The moving contact of a 400 A switch is a pair of these, one on each face of two fixed copper tongues, 4 mm thick. Each carries 200 A; 120,000 a year. Measure from the rotor's axis, which crosses the blade's middle. The blade lies in a rotor window 20.3 mm wide and 6.8 mm high, through a drum of 36 mm diameter. A web 3 mm thick parts it from its twin, and it must not slide out lengthwise. A leaf spring bears on its back 18.7 mm each side of the middle, and from there its tips, 4 × 3 mm, reach on outward and need locating. When closed, the blade lies at 45°, and the tongues cover the region beyond a line from 18 across, 21 up to 41 across, 30 up, and its mirror through the axis. When it lies level, 10 mm of air must remain to the tongues. Its ends stay within 48 mm of the axis.

At 200 A, a section of 20 × 3 mm runs at 3.3 A/mm². The width also suits the air gap: a level blade's edge is 10 mm from the axis line, and the tongues begin at 21. A length of 90 mm carries both ends well over the tongues and stays inside the 48 mm limit. The corners have a 5 mm radius, so none digs into a tongue as the blade swings in.

I stamp it from hard copper strip. The same die half-shears two 5 mm pegs, 1.5 mm high, 20.8 mm from the middle. They stand 0.3 mm outside the drum and keep the blade from sliding out, yet it can be lifted over the web for assembly. Opposing pegs also meet across the 3 mm web. On the back, each peg leaves a 5 mm pit, and the spring's tips sit in these. So one press stroke locates both blade and spring, with no added piece.

CAD program (CadQuery, mm):

```python
"""Blade."""

import cadquery as cq

SEAT = 0.3
DRUM_D = 36
BLADE_L, BLADE_W, BLADE_T, BLADE_R = 90, 20, 3, 5
PEG_D, PEG_H = 5, 1.5
PEG_AT = (DRUM_D + PEG_D) / 2 + SEAT
PEGS = [(-PEG_AT, 0), (PEG_AT, 0)]

blade = (
    cq.Workplane("XY")
    .box(BLADE_L, BLADE_W, BLADE_T, centered=(True, True, False))
    .edges("|Z")
    .fillet(BLADE_R)
)

# half-sheared: pegs for the rotor's web, pits for the spring
blade = (
    blade.union(cq.Workplane("XY").pushPoints(PEGS).circle(PEG_D / 2).extrude(BLADE_T + PEG_H))
    .cut(cq.Workplane("XY").pushPoints(PEGS).circle(PEG_D / 2).extrude(PEG_H))
)

result = blade
```
